- Drives the first gear stage of a robot's swivel axis from a servo motor.
- Distances run from the motor's flange along its shaft.
- Shaft: 16 mm, from a shoulder at 4 to its end at 35; key 5 × 5 × 20 from 11 to 31, its top 10 mm from the axis; M4 thread in the end for a screw and a 22 mm washer.
- Mating wheel: module 2, 86 teeth, between 18 and 32; centre distance 106 mm.
- Housing: 50 mm bore round the shaft's end, closed at 44.
- Torque 7.2 N m at peak, up to 5,000 rpm, reversing, in grease. A reducer follows, so play of 0.2 mm in the mesh is allowed.
- 400 a year.

The centre distance fixes the teeth: 106 − 86 leaves a pitch radius of 20 mm, so 20 teeth of module 2. They run from 17.5 to 35.5 mm, which covers the wheel's full 14 mm with some to spare at both ends. The tooth force is 7.2 / 0.02 = 360 N, or about 40 MPa at the root. Wear decides the material, so it is 16MnCr5, case-hardened.

With 0.1 mm of backlash cut into each gear, the flanks need no grinding after hardening. Only the bore is ground, to 16.02 mm.

Behind the teeth a 27 mm hub reaches back to the shaft's shoulder. It is smaller than the 35 mm root circle, so the hob runs out freely over it, and it passes the wheel's tips. The pinion stands 0.5 mm past the shaft's end, so the washer clamps the pinion and not the shaft. The keyway leaves 0.3 mm above the key.

CAD program (CadQuery, mm):

```python
"""Swivel pinion."""

import math
import cadquery as cq

LEAD_IN = 0.5
SLIDE = 0.02  # a keyed hub's bore is this much over its bought shaft

# 750 W, swivel and elbow
shaft, shaft_l, key = 16, 35, 5
SERVO_SHOULDER = 4

module, teeth, width, backlash = 2, 20, 18, 0.1
pitch_r = module * teeth / 2
blank_d = module * (teeth + 2)

# Where a pinion's teeth start and end, from its motor's flange; it stands a little over the shaft's end.
start, end = shaft_l + 0.5 - width, shaft_l + 0.5

keyway_top = shaft / 2 + key / 2 - 0.2


def polar(radius, degrees):
    return radius * math.cos(math.radians(degrees)), radius * math.sin(math.radians(degrees))


def tooth_gap():
    """The gap between the first tooth, which lies on x, and the second; involute of 20 degrees."""
    pressure = math.radians(20)
    base, tip, root = pitch_r * math.cos(pressure), pitch_r + 1.2 * module, pitch_r - 1.25 * module

    def flank(radius, side):
        roll = math.acos(min(base / radius, 1))
        half = (math.pi * module / 2 + backlash) / (2 * pitch_r) - math.tan(pressure) + pressure + math.tan(roll) - roll
        return polar(radius, 180 / teeth + side * math.degrees(half))

    rising, falling = ([flank(r, side) for r in (base, (base + tip) / 2, tip)] for side in (-1, 1))
    return (
        cq.Workplane("XY", origin=(0, 0, start - 0.1))
        .moveTo(*rising[0])
        .threePointArc(rising[1], rising[2])
        .lineTo(*falling[2])
        .threePointArc(falling[1], falling[0])
        .lineTo(*flank(root, 1))
        .lineTo(*flank(root, -1))
        .close()
        .extrude(width + 0.2)
    )


hub_r, blank_r, bore_r = (shaft + 11) / 2, blank_d / 2, (shaft + SLIDE) / 2

# (radius, z), with a lead-in on every outside corner
profile = [
    (hub_r - LEAD_IN, SERVO_SHOULDER),
    (hub_r, SERVO_SHOULDER + LEAD_IN),
    (hub_r, start),
    (blank_r - LEAD_IN, start),
    (blank_r, start + LEAD_IN),
    (blank_r, end - LEAD_IN),
    (blank_r - LEAD_IN, end),
    (bore_r + LEAD_IN, end),
    (bore_r, end - LEAD_IN),
    (bore_r, SERVO_SHOULDER + LEAD_IN),
    (bore_r + LEAD_IN, SERVO_SHOULDER),
]

part = cq.Workplane("XZ").polyline(profile).close().revolve(360, (0, 0), (0, 1))

keyway = cq.Workplane("XY", origin=(0, 0, -1)).rect(keyway_top, key, centered=(False, True)).extrude(60)
part = part.cut(keyway)

gap = tooth_gap()
for k in range(teeth):
    part = part.cut(gap.rotate((0, 0, 0), (0, 0, 1), k * 360 / teeth))

result = part
```
